A washable box (IP67) houses and cools a drone's 94 × 94 mm power board. Datum: middle of its lower rear edge; f is forward, h up, s sideways, in mm. The board's underside lies at h 8.5, on M3 screws at f 20 and 102, s ±42; its converters shed heat through 2 mm pads, 6 × 31, at f 94, s ±22. Behind the box, past 2 mm of rubber, stands a box beam 20 deep with 2 mm walls. M4 screws come through its rear wall at h 33, s ±20 and ±33; sleeved leads cross at h 19, s ±7, ±20, ±32 (10 mm) and h 30, s 0 (6 mm). A front radar needs M3 threads in side faces 105.2 apart, at f 116, h 7 and 19, and a 10 mm lead hole at h 13. Below sit an M12 socket (f 47), an M6 antenna (f 114, s 34) and a sensor on two M4 screws (f 84, s ±12), with a 7 mm lead hole midway between them. A lid on 2 mm foam closes the top, at h 38. Yearly: 10,000.

Heat and sealing decide this part. A380, die-cast, makes box and heat sink in one: two plinths rise to 6.8 mm under the converters, so the 2 mm pads are squeezed to 1.7. The walls are about 2.4 mm, and the rear wall, which holds the lead sleeves, is 4.6.

The screws that hold the box to the beam must not open the room. Four 8.4 mm bosses therefore reach 20 mm back, through the beam's front wall, and butt on the inside of its rear wall. The M4 screws end in blind threads there, and tightening them can't crush the beam. The lid's M3 screws stand in solid corners outside the room, each with a collar 1.3 mm high that stops the lid with the foam squeezed by 35%.

The box draws upward from its die. The holes in its front and rear walls lie across that draw, so each end wall has a slide. The floor is thickened to 6 mm for the M12 and M6 threads.

The model, in build123d:

```python
"""The box, drawn from the brief's datum: x runs backward (x = -f), y = s and z = h."""

from functools import cache
from math import atan2, cos, radians, tan
from build123d import *

BEAM_W = 20
BEAM_WALL = 2
CORE_DRAFT = 2
MOULD_DRAFT = 1
GASKET_GAP = 1.3
STOP_D = 5.4
PAD_GAP = 1.7
NOSE_L = 124
NOSE_W = 108
NOSE_H = 38
NOSE_WALL = 2.4
NOSE_SCREWS = [(-6.5, -47.5), (-6.5, 47.5), (-116, -44.5), (-116, 44.5)]
NOSE_BOLTS, NOSE_BOLT_Z, HARNESS_YS, LEAD_YS, HARNESS_Z = (-20, 20, -33, 33), 33, (-32, -20, 20, 32), (-7, 7), 19
NOSE_BOSS_D = 8.4
DATA_Z = 30
DATA_SLEEVE_D = 6
NOSE_BACK = 4.6
SEAL_GAP = 2
SLEEVE_D = 10
SLEEVE_BORE = 7.6
POWER_X = -61
POWER_Z = 8.5
POWER_SCREWS = [(x, y) for x in (-41, 41) for y in (-42, 42)]
RADAR_X = -149
RADAR_Z = 13
SENSOR_SCREWS = (-12, 12)
CHEEK_Y = 52.6
CHEEK_SCREWS = [(33, -6), (33, 6)]
ALTIMETER_X, PAYLOAD_X, PLINTHS, LINK_AT, LINK_BOSS = -84, -47, [(-94, -22), (-94, 22)], (-114, 34), 6
X, Y, Z = Vector(1, 0, 0), Vector(0, 1, 0), Vector(0, 0, 1)
CUT = Mode.SUBTRACT
ALONG_X = Plane.YZ  # a sketch in (y, z), or a profile turned about x
SIDE = Plane.XZ  # a sketch in (x, z)
PITCH = {3: 0.5, 4: 0.7, 5: 0.8, 6: 1, 8: 1.25, 12: 1}


def rectangle(x0, x1, y0, y1, r=0):
    return [(x0, y0, r), (x1, y0, r), (x1, y1, r), (x0, y1, r)]


def bends(corners):
    """For each corner (x, y) or (x, y, radius), counterclockwise: the point, its radius, the ways in and out, and the angle turned."""
    corners = [(*c, 0)[:3] for c in corners]
    if sum(a[0] * b[1] - b[0] * a[1] for a, b in zip(corners, corners[1:] + corners[:1])) < 0:
        corners.reverse()
    points = [Vector(x, y) for x, y, _ in corners]
    for k, point in enumerate(points):
        before, after = (point - points[k - 1]).normalized(), (points[(k + 1) % len(points)] - point).normalized()
        yield point, corners[k][2], before, after, atan2(before.cross(after).Z, before.dot(after))


def arcs(corners):
    """Start, middle and end of the arc at each corner, and the angle that it turns."""
    return [(p - a * (r * tan(abs(turn) / 2)), p + (b - a).normalized() * (r / cos(turn / 2) - r) if r else p, p + b * (r * tan(abs(turn) / 2)), turn)
            for p, r, a, b, turn in bends(corners)]


def outline(corners, on=Plane.XY):
    rounds = arcs(corners)
    with BuildSketch(on) as sketch:
        with BuildLine():
            for (start, middle, end, _), following in zip(rounds, rounds[1:] + rounds[:1]):
                if (end - start).length > 1e-5:
                    ThreePointArc(start, middle, end)
                if (following[0] - end).length > 1e-5:
                    Line(end, following[0])
        make_face()
    return sketch.sketch


def pad(corners, z0, z1, draft=0, on=Plane.XY, edge=0):
    """An outline at z0, extruded to z1; it narrows by the draft, and its far edge is rounded."""
    with BuildPart() as part:
        extrude(outline(corners), abs(z1 - z0), taper=draft)
        if edge:
            fillet(part.faces().sort_by(Axis.Z)[-1].edges(), edge)
    return on.offset(z0).location * (part.part if z1 > z0 else part.part.mirror(Plane.XY))


def spun(profile, on=Plane.XY):
    """A profile (radius, height) revolved about the plane's normal."""
    with BuildPart() as part:
        revolve(outline(profile, SIDE), Axis.Z)
    return on.location * part.part


def peg(at, along, length, d, draft=0):
    """A round boss or core of diameter d at its root."""
    return spun([(0, 0), (d / 2, 0), (d / 2 - length * tan(radians(draft)), length), (0, length)], Plane(at, z_dir=along))


def hole(at, along, d, depth, **more):
    """A drilled hole; depth is that of the full diameter."""
    return {"at": Vector(at), "along": Vector(along), "d": d, "depth": depth, **more}


def tapped(at, along, size, depth):
    return hole(at, along, round(size - PITCH[size], 1), depth + 3 * PITCH[size], tap=size, tap_depth=depth, pitch=PITCH[size])


def drilled(holes):
    """What the drills, taps and reamers take out."""
    tools = []
    for h in holes:
        r = h.get("ream", h["d"]) / 2
        thread = [(h["tap"] / 2, 0), (h["tap"] / 2, h["tap_depth"]), (r, h["tap_depth"])] if "tap" in h else [(r, 0)]
        mouth = [(h["countersink"] / 2, 0), (r, h["countersink"] / 2 - r)] if "countersink" in h else thread
        tools.append(spun([(0, 0), *mouth, (r, h["depth"]), (0, h["depth"] + 0.6 * r)], Plane(h["at"], z_dir=h["along"])))
    return tools


def gate(at, out, width, depth, pull=Z):
    """Where the melt comes in: the middle of the gate's trimmed face, the way out, its sizes and the mould's pull."""
    return Vector(at), out, (width, depth), pull


def gate_stub(at, out, size, pull):
    return pad(rectangle(-1.2, 0, -size[0] / 2, size[0] / 2), -size[1] / 2, size[1] / 2, on=Plane(at, x_dir=out, z_dir=pull))


NOSE_PLAN = [(-0.3, -NOSE_W / 2, 6), (-0.3, NOSE_W / 2, 6), (0.3 - NOSE_L, NOSE_W / 2 - 2, 11), (0.3 - NOSE_L, 2 - NOSE_W / 2, 11)]
BOARD_POSTS = [(POWER_X + x, y) for x, y in POWER_SCREWS]
NOSE_INSIDE = [(x, side * y, r) for side in (1, -1)  # it leaves a post for the lid's screw in each corner
               for x, y, r in [(-NOSE_BACK, 44.2, 2), (-9.8, 44.2, 3), (-9.8, 51.4, 2), (-112.7, 49.7, 2), (-112.7, 41.2, 3),
                               (0.3 - NOSE_L + NOSE_WALL, 41.2, 2)][::side]]
NOSE_ROOM = pad(NOSE_INSIDE, NOSE_H, NOSE_WALL, MOULD_DRAFT, edge=1.2)
SLEEVES = [*[(y, HARNESS_Z, SLEEVE_D, SLEEVE_BORE) for y in HARNESS_YS + LEAD_YS], (0, DATA_Z, DATA_SLEEVE_D, 3.8)]  # y, z, outside, bore
REAR_PORTS, FRONT_PORT = [peg((1, y, z), -X, 7, d, 1) for y, z, d, _ in SLEEVES], peg((-NOSE_L - 1, 0, RADAR_Z), X, 5, 10.1, 1)
PAYLOAD_BOSS, NOSE_GATE = 6, gate((-60, 54.6, NOSE_H - 0.9), Y, 24, 1.8, -Z)
NOSE_HOLES = [*[tapped((x, y, NOSE_H + GASKET_GAP), -Z, 3, 9) for x, y in NOSE_SCREWS], *[tapped((x, y, POWER_Z), -Z, 3, 4.7) for x, y in BOARD_POSTS],
              tapped((PAYLOAD_X, 0, 0), Z, 12, PAYLOAD_BOSS + 2), tapped((*LINK_AT, 0), Z, 6, LINK_BOSS + 2),
              *[tapped((SEAL_GAP + BEAM_W - BEAM_WALL, y, NOSE_BOLT_Z), -X, 4, 12) for y in NOSE_BOLTS],
              *[tapped((RADAR_X + x, side * CHEEK_Y, RADAR_Z + z), -side * Y, 3, 7.8) for x, z in CHEEK_SCREWS for side in (1, -1)]]


@cache
def nose_casting():
    """The sealed housing of the power board, and its heat sink. Four blind bosses reach into the beam behind."""
    with BuildPart() as part:
        add(pad(NOSE_PLAN, NOSE_H, 0, MOULD_DRAFT, edge=4.5))
        add([pad(rectangle(-40, 40, 7, NOSE_H), -2, 0, on=ALONG_X), pad(rectangle(-20, 20, 6, NOSE_H), -NOSE_L, 2 - NOSE_L, on=ALONG_X)])
        add([pad(rectangle(-108, -12, side * 51.5, side * 54.5, 1), NOSE_H, NOSE_H - 16, 2) for side in (1, -1)])
        add(pad(rectangle(-120.5, -107, -CHEEK_Y - 0.15, CHEEK_Y + 0.15, 1), NOSE_H, 3, 0.6))  # side faces for the radar's screws
        add([peg((0, y, NOSE_BOLT_Z), X, SEAL_GAP + BEAM_W - BEAM_WALL, NOSE_BOSS_D, MOULD_DRAFT) for y in NOSE_BOLTS])
        add(NOSE_ROOM, mode=CUT)
        add([gate_stub(*NOSE_GATE), *[peg((x, y, NOSE_H), Z, GASKET_GAP, STOP_D, 3) for x, y in NOSE_SCREWS]])
        add([peg((x, y, 2), Z, POWER_Z - 2, 7.4, CORE_DRAFT) for x, y in BOARD_POSTS])
        add([pad(rectangle(x - 3.2, x + 3.2, y - 16, y + 16, 1), 2, POWER_Z - PAD_GAP, CORE_DRAFT) for x, y in PLINTHS])
        add([peg((PAYLOAD_X, 0, 2), Z, PAYLOAD_BOSS - 2, 18, CORE_DRAFT), peg((*LINK_AT, 2), Z, LINK_BOSS - 2, 10.5, CORE_DRAFT)])
        add([*REAR_PORTS, FRONT_PORT, peg((PAYLOAD_X, 0, 0), Z, PAYLOAD_BOSS, 10.6, CORE_DRAFT)], mode=CUT)
        add([peg((ALTIMETER_X, y, 0), Z, 3, d, CORE_DRAFT) for y, d in ((SENSOR_SCREWS[0], 4.6), (SENSOR_SCREWS[1], 4.6), (0, 7))], mode=CUT)
    return part.part


with BuildPart() as part:
    add(nose_casting())
    add(drilled(NOSE_HOLES), mode=CUT)

result = part.part
```
